- Closes a gripper's gear pocket from above, keeps the pinion down and supports the upper end of its axle.
- Datum: the shoulder it rests on in the housing, Z = 0 upward. The recess is 27 mm in diameter, the pocket below 26 mm.
- An internal circlip, DIN 472 for 27 mm, lies at Z 2.5; its lugs reach in to a radius of 9.6 mm.
- Pinion: top face at Z -1.6, to turn freely.
- Axle: 8.01 mm, top end at Z 2.4 with a 0.8 mm chamfer, pushing sideways with up to 390 N.
- The robot flange lies at Z 5.4 and must not be touched.
- Dust and splashes must stay out; the fit is greased.
- One per gripper, 3,000 a year.

Held only in the pocket floor, the axle would be a cantilever, so the cover has to be a bearing seat as well as a lid. I turn it from 6061-T6, with rim, shoulder face and axle seat in one chucking, because the seat must be concentric with the recess.

The rim is 26.96 mm, 0.04 mm smaller than the recess, and 2.5 mm thick to reach the circlip. Below it a 16 mm hub, 1.3 mm high, leaves the pinion 0.3 mm of end play.

The axle seat is 8.02 mm and 4 mm deep. The axle reaches 3.7 mm into it. Less its 0.8 mm chamfer and the seat's 0.3 mm lead-in, 2.6 mm bears, so 390 N gives 390 / (8 x 2.6) = 19 MPa. Rim and hub together are only 3.8 mm thick, so a 12 mm boss on top closes the seat with a 1.8 mm roof. The boss ends at Z 4.5, 0.9 mm below the flange, and passes well inside the circlip's lugs.

CAD program (FreeCAD, mm):

```python
"""Cover. Z = 0 lies on the housing's shoulder; the hub below holds the pinion down, the boss takes the axle's end."""

import FreeCAD as App
import Part
from FreeCAD import Vector

EDGE = 0.2  # broken edges
LEAD = 0.3  # lead-in of the axle's seat
RACK_Z = 39.5
PINION_W = 11
AXLE_L = 18
AXLE_Z = 31
AXLE_END_PLAY = 0.3
AXLE_FIT = 8.02
PINION_PLAY = 0.3
POCKET_D = 26
POCKET_Z = RACK_Z - PINION_W / 2
RECESS_D, COVER_Z, BOSS_D, BOSS_H, ROOT_R = 27, 49.1, 12, 2, 0.5
COVER_T, COVER_PLAY, HUB_D = 2.5, 0.04, 16
HUB_H = COVER_Z - COVER_T - POCKET_Z - PINION_W - PINION_PLAY
COVER_SEAT = AXLE_Z + AXLE_L + AXLE_END_PLAY - COVER_Z + COVER_T + HUB_H  # depth of the axle's seat


def led_in(d, depth, lead=LEAD):
    """A hole with a 45 degree lead-in."""
    hole = Part.makeCylinder(d / 2, depth)
    return hole.fuse(Part.makeCone(d / 2 + lead, d / 2, lead))


def circles(shape):
    return [e for e in shape.Edges if isinstance(e.Curve, Part.Circle)]


cover = Part.makeCylinder((RECESS_D - COVER_PLAY) / 2, COVER_T)
cover = cover.makeChamfer(EDGE, circles(cover))
hub = Part.makeCylinder(HUB_D / 2, HUB_H, Vector(0, 0, -HUB_H))
boss = Part.makeCylinder(BOSS_D / 2, BOSS_H, Vector(0, 0, COVER_T))
cover = cover.multiFuse([hub, boss]).removeSplitter()

rings = [e for e in circles(cover)
         if e.Curve.Center.z < -HUB_H + 0.01 or e.Curve.Center.z > COVER_T + BOSS_H - 0.01]
cover = cover.makeChamfer(EDGE, rings)
roots = [e for e in circles(cover)
         if e.Curve.Radius < POCKET_D / 2 and -EDGE < e.Curve.Center.z < COVER_T + EDGE]
cover = cover.makeFillet(ROOT_R, roots)

seat = led_in(AXLE_FIT, COVER_SEAT)
seat.translate(Vector(0, 0, -HUB_H))
cover = cover.cut(seat)

result = cover
Part.show(result)
```
